- Turns a toy robot's 40 g head, 90 degrees each way, from a servo in the chest.
- On the neck axis, heights from the floor, front is −y.
- Servo output: 20-tooth spline, 4.8 mm across, z 123 to 126.2, with an M2 thread for a 6 mm screw.
- Neck: hollow, 23 mm bore, closed round this part from front and rear. Its wall has a slot front and back, 9.2 mm wide, 25.4 mm from end to end, z 125.6 to 128.2.
- The head moves up to 0.3 mm up, 0.15 mm down and 0.15 mm to any side in its own bearing. None of that, and no push on the head, may reach the servo.
- The head's cable, plug fitted, passes in front of the spline and needs an opening of 9.8 by 3.6 mm.
- Torque: up to 0.16 N m, where the servo's clutch slips.
- Yearly need: 50,000.

The servo should feel torque and nothing else, so the horn drives the head by two lugs that float. The disc is 1.6 mm thick in slots 2.6 high, which leaves 0.5 mm above and below, more than the head can move up or down. Sideways the head can shift 0.15 mm. With a closer fit of 0.1 mm at the lugs' tips and flanks, a push from the side would reach the servo 0.05 mm before the bearing takes it, so the lugs have 0.2 mm at their flanks and 0.25 at their tips. The price is about 1 degree of play each way for the head, instead of half a degree.

The lugs are 8.8 mm wide and 24.9 from tip to tip. At 0.16 N m each pushes with 0.16 / (2 × 0.0113) = 7 N on about 2.2 mm², or 3 MPa. Acetal takes that, slides in the slots when the head shifts, and moulds the spline in one shot.

The disc is 22.5 mm across, 0.25 mm clear of the bore all round, so it stays free of the shifting head too. A 7.6 mm boss reaches down over the spline, stopping 0.2 mm above the servo. That leaves 1.5 mm of material under the screw's head. The cable's window lies 6.8 mm in front of the axis, with 1.2 mm left between it and the boss. On the +x side a flat, 0.5 mm deep, keeps the gate's stub out of the bore.

CAD program (build123d, mm):

```python
"""Neck horn."""

import math
from build123d import *

DRAFT = 0.6
HORN_PLAY = 0.25  # from the disc to the neck's bore; the head shifts 0.15 to any side in its bearing
FAR = 60
GATE_STUB = 0.5  # what is left of a gate; in a close seat it stands on a flat or in a pocket as deep
CLEAR = 2.2
LONG = 8
SPLINE_D = 4.8
SPLINE_ROOT = 4.2
SPLINE_H = 3.2
SPLINE_TEETH = 20
HUB_GAP, HUB_BOSS = 0.2, 7.6
NECK_SERVO_Z = 123
NECK_BORE = 11.5
HORN_Z, HORN_T, HORN_LUG, HORN_WINDOW = 126.1, 1.6, (8.8, 24.9), (9.8, 3.6, -6.8)  # neck horn; its lugs float in slots of 9.2 x 25.4, its window passes the head's plug


def slope(degrees):
    return math.tan(math.radians(degrees))


def post(start, way, length, d, draft=DRAFT):
    """A round from start along way, d across there, growing by the draft (shrinking, if that is negative)."""
    at = Plane(start, z_dir=way)
    return Solid.make_cone(d / 2, d / 2 + length * slope(draft), length, at) if draft else Solid.make_cylinder(d / 2, length, at)


def block(xs, ys, zs):
    return Solid.make_box(*(abs(b - a) for a, b in (xs, ys, zs)), Plane((min(xs), min(ys), min(zs))))


def gate_flat(reach, turn=0):
    """Cuts the flat for a gate from a rim of that reach; turn runs from +x about z."""
    return block((reach - GATE_STUB, FAR), (-FAR, FAR), (-FAR, 4 * FAR)).rotate(Axis.Z, turn)


def spline(play=0.0):
    with BuildSketch() as teeth:
        Polygon(*[Vector((SPLINE_ROOT if k % 2 else SPLINE_D) / 2 + play, 0).rotate(Axis.Z, 180 * k / SPLINE_TEETH) for k in range(2 * SPLINE_TEETH)], align=None)
    return teeth.sketch


def spline_socket():
    """What a hub leaves free for the servo's spline and its screw, in the servo's coordinates."""
    with BuildPart() as socket:
        extrude(spline(0.02), SPLINE_H, dir=(0, 0, 1))
        add(post((0, 0, 0), (0, 0, 1), LONG, CLEAR, 0))
        add(post((0, 0, 0), (0, 0, 1), HUB_GAP + 0.4, SPLINE_D + 2 * HUB_GAP + 0.4, -45))  # lead-in
    return socket.part


NECK_SERVO = Plane((0, 0, NECK_SERVO_Z), x_dir=(0, -1, 0)).location

with BuildPart() as horn:
    with BuildSketch(Plane.XY.offset(HORN_Z)):
        Circle(NECK_BORE - HORN_PLAY)
        RectangleRounded(*HORN_LUG, 0.5)
        with Locations((0, HORN_WINDOW[2])):
            RectangleRounded(*HORN_WINDOW[:2], 1, mode=Mode.SUBTRACT)
    extrude(amount=HORN_T)
    add(post((0, 0, NECK_SERVO_Z + HUB_GAP), (0, 0, 1), HORN_Z - NECK_SERVO_Z, HUB_BOSS))
    add([NECK_SERVO * spline_socket(), gate_flat(NECK_BORE - HORN_PLAY)], mode=Mode.SUBTRACT)

result = horn.part
```
